- Moving part of the valve that vents a cryopump as it warms. It must open downward at 0.1 to 0.3 bar over atmosphere and reseal for high vacuum.
- Datum: the spring's seat in the 304L valve body, height 0; axis vertical.
- Guide: 4 mm bore from 0 to -12 mm.
- Seat: 60° cone, 17.8 mm across at -17 mm, widening downward into a 24 mm bore. A 14 × 2 mm FKM O-ring seals in it on about 17.5 mm.
- Spring: 0.75 N/mm, 18.5 mm free, round the stem. It pushes up on a 0.6 mm clip for a 3.2 mm groove, with the clip's underside at 12 mm when shut.
- A sleeve of 4.2 mm bore and 8 mm height stops the clip after 4 mm of travel.
- Six ports of 3.8 mm feed the seat; the poppet should not throttle them.
- Under vacuum, air presses it shut with 24 N.
- 400 a year.

With 6.5 mm of preload the spring holds 4.9 N. On a 17.5 mm seal that is 4.9 / 241 = 0.020 MPa, so the valve opens at 0.2 bar, mid-range.

Head and stem are one piece, turned from 6061-T6 bar. Stainless would tend to gall in the stainless guide.

The O-ring sits in a groove 2 mm wide with a 14.2 mm root, so escaping gas cannot carry it off. The lip above it is only 16.1 mm across and tapered, so the ring snaps on over it. Below the groove the head has the seat's own slope and meets the cone metal to metal. That limits how far the 24 N can squeeze the ring.

The head is 20.1 mm across. In the 24 mm bore it leaves 135 mm² for gas, twice the ports' 68 mm².

The stem is 3.9 mm, with 0.1 mm of play over a 12 mm guide, so it stays square to the seat. Its clip groove is 3.2 mm at the root. At full travel the spring pulls with 7.9 N there, about 1 MPa.

The model, in FreeCAD:

```python
"""Relief poppet, in its shut place; z = 0 lies 11 mm below the spring's seat."""

from math import radians, tan

import FreeCAD as App
import Part
from FreeCAD import Vector


def steps(z, *lands, ends=(0.5, 0.5)):
    """A turned outline [(diameter, z), ...] from z through lands (diameter, up to); ends: chamfers, negative in a bore."""
    line = []
    for d, to in lands:
        line += [(d, z), (d, to)]
        z = to
    (d0, z0), (d1, z1) = line[0], line[-1]
    if ends[0]:
        line[:1] = [(d0 - 2 * ends[0], z0), (d0, z0 + abs(ends[0]))]
    if ends[1]:
        line[-1:] = [(d1, z1 - abs(ends[1])), (d1 - 2 * ends[1], z1)]
    return line


RELIEF_TOP = 11
RELIEF_SPRING = dict(wire=0.6, outer=6.6, active_coils=7, free_length=18.5, fitted_length=12)
RELIEF_CLIP = RELIEF_TOP + RELIEF_SPRING["fitted_length"]
RELIEF_RING, CONE_D, CONE_TAPER = -6, 17.8, 2 * tan(radians(30))  # the O-ring is snapped into the poppet's groove and seals in a cone
POPPET_HEAD = [(19, -4), (CONE_D + 2 * CONE_TAPER, -3.5), (CONE_D + 2 * CONE_TAPER, -2), (CONE_D + CONE_TAPER, -1), (14.2, -1), (14.2, 1), (16.1, 1), (16.1, 1.3), (14, 2.5)]
RELIEF_POPPET = ([(d, RELIEF_RING + z) for d, z in POPPET_HEAD]
                 + steps(RELIEF_RING + POPPET_HEAD[-1][1], (3.9, RELIEF_CLIP - 0.05), (3.2, RELIEF_CLIP + 0.6), (3.9, RELIEF_CLIP + 2), ends=(0, 0.3)))


def turned(outside):
    outline = outside + [(0, outside[-1][1]), (0, outside[0][1])]
    points = [Vector(d / 2, 0, z) for d, z in outline]
    profile = Part.Face(Part.makePolygon(points + points[:1]))
    return profile.revolve(Vector(0, 0, 0), Vector(0, 0, 1), 360)


result = turned(RELIEF_POPPET)
Part.show(result)
```
